Two steel oil pipes run along the side of a lifting boom and need a seat near each end. That is two seats a machine, 240 a year.

Datum: the boom's flat side, on the line midway between the pipes. The pipes are 12 mm in diameter, 46 mm apart, with their axes 15.5 mm off the boom. The boom has two M8 threads on the datum line, 30 mm apart along the boom. At the front end the tips of those two screws also hold a wear pad inside the boom, so they must stay in when the pipes come off. The flat is 60 mm long there.

A separate clamp block presses both pipes home from outside, drawn by one M6 screw midway between the pipes and the two threads. Expect rain, vibration and the tug of hoses at the pipe ends.

The two jobs need separate screws: M8 for the seat, M6 for the clamp. Both M8 heads are countersunk into the seat's face between the pipes. The clamp can then come off while the seat and the wear pad stay put.

The block is 54 x 72 x 15 mm, so it fits the 60 mm flat. Each pipe lies in a 12 mm round groove whose axis is 0.5 mm above the face. The pipe therefore stands slightly proud, and the clamp nips it before the blocks meet. Under the groove 9.5 mm of metal remains. The M6 thread in the middle runs right through.

Aluminium 6061-T6 is light on the boom and mills easily. The outline is laser cut, the grooves are cut with a ball mill, and powder coating keeps the weather off.

The model, in CadQuery:

```python
"""Pipe seat."""

import cadquery as cq

PAD_SCREWS = 30
PIPE_PITCH = 46
PIPE_D = 12
PIPE_CLAMP, PIPE_NIP = (54, 72, 15), 1  # seat and clamp alike, and the gap that their screw draws on


def pipe_block():
    length, width, t = PIPE_CLAMP
    pipes = (
        cq.Workplane("YZ", origin=(0, 0, t + PIPE_NIP / 2))
        .rarray(PIPE_PITCH, 1, 2, 1)
        .circle(PIPE_D / 2)
        .extrude(length, both=True)
    )
    return (
        cq.Workplane("XY")
        .box(length, width, t, centered=(True, True, False))
        .edges("|Z")
        .fillet(3)
        .cut(pipes)
    )


def make_pipe_seat():
    """Stays on the boom when the pipes come off. At the mouth, the tips of its two screws keep the left wear pad."""
    return (
        pipe_block()
        .faces(">Z")
        .workplane(origin=(0, 0, 0))
        .hole(6)
        .faces(">Z")
        .workplane(origin=(0, 0, 0))
        .rarray(PAD_SCREWS, 1, 2, 1)
        .cskHole(9, 18, 90)
    )


result = make_pipe_seat()
```
